400 tyres a year are needed for the drive wheels of an indoor hospital robot. Each is bonded to an aluminium drum 124 mm across and 34 mm wide, and must bring the wheel to 140 mm.

The wheel normally carries 160 N, and 200 N with its springs fully pressed. It passes 12 N m at most to vinyl and tiled floors, climbs 10 mm sills, and often turns on the spot, which scrubs the tread sideways. Floors are wet at times with cleaner, and peroxide mist settles on everything. The robot measures its way by the wheel's rotation, so the rolling diameter should change little under load.

Odometry asks for a tyre that hardly squashes, so it is solid and only 8 mm thick: 124.1 inside, 140 outside, as wide as the drum. The 0.05 mm all round is room for the adhesive.

Chloroprene rubber bears cleaners and ageing well enough for this duty. It is pressed in a two-part mould whose lower half carries the core, and comes off along the axis.

Both shoulders are rounded with a radius of 6, so that the edge does not dig in when the robot turns on the spot. A flat tread about 21 wide remains. The sides lean in by 1 mm towards the tread.

The bond needs no keys or grooves: 12 N m at a radius of 62, over 13,200 mm², is a shear of 0.015 MPa. The bore is therefore plain.

The part in CadQuery (millimetres):

```python
"""Tyre."""

import cadquery as cq

WHEEL_D = 140
DRUM_D = 124
DRUM_L = 34

TYRE_SHOULDER, TYRE_GLUE = 6, 0.05
profile = [
    (DRUM_D / 2 + TYRE_GLUE, 0),
    (WHEEL_D / 2, 1),
    (WHEEL_D / 2, DRUM_L - 1),
    (DRUM_D / 2 + TYRE_GLUE, DRUM_L),
]

outline = (
    cq.Sketch()
    .polygon(profile + profile[:1])
    .vertices(">X")
    .fillet(TYRE_SHOULDER)
    .reset()
)

result = cq.Workplane("XZ").placeSketch(outline).revolve(360, (0, 0, 0), (0, 1, 0))
```
